Inside a mains rectifier, live copper tracks must be insulated from an earthed metal base while their heat passes through. This part does both.

- Top copper fills a field of 38 x 32 mm, centred. Copper of the same field covers the underside. Both are bonded on at about 1,065 °C.
- Keep at least 1 mm bare round the copper.
- The surrounding case leaves 43 mm in length, at the middle of its ends, and 37 mm in width.
- Isolation test: 2,000 V AC for one minute.
- Heat: 26 W through each of four 7 x 7 mm areas, with no more than 20 K across the part.
- The module has a factory cost limit of 7 euros, so this part must be cheap.
- 100,000 are needed a year.

Alumina is enough here. Through 49 mm² a 0.63 mm tile has 0.63/(24 x 49) x 1000 = 0.54 K/W, so 26 W causes 14 K even without sideways spreading. Aluminium nitride would cut that to about 2 K, but the limit is 20 K and the cheaper ceramic meets it.

The test peak is 2,000 x √2 = 2,830 V. Over 0.63 mm that is 4.5 kV/mm, roughly a third of what alumina stands.

At 41 x 35 mm the tile leaves a 1.5 mm margin round the copper and 1 mm to the case on each side. It has no holes or steps, so it can be cut from cast tape and fired flat.

The part in build123d (millimetres):

```python
"""Ceramic."""

from build123d import *

ceramic_l, ceramic_w, ceramic_t = 41, 35, 0.63

with BuildPart() as ceramic:
    with BuildSketch():
        Rectangle(ceramic_l, ceramic_w)
    extrude(amount=ceramic_t)

result = ceramic.part
```
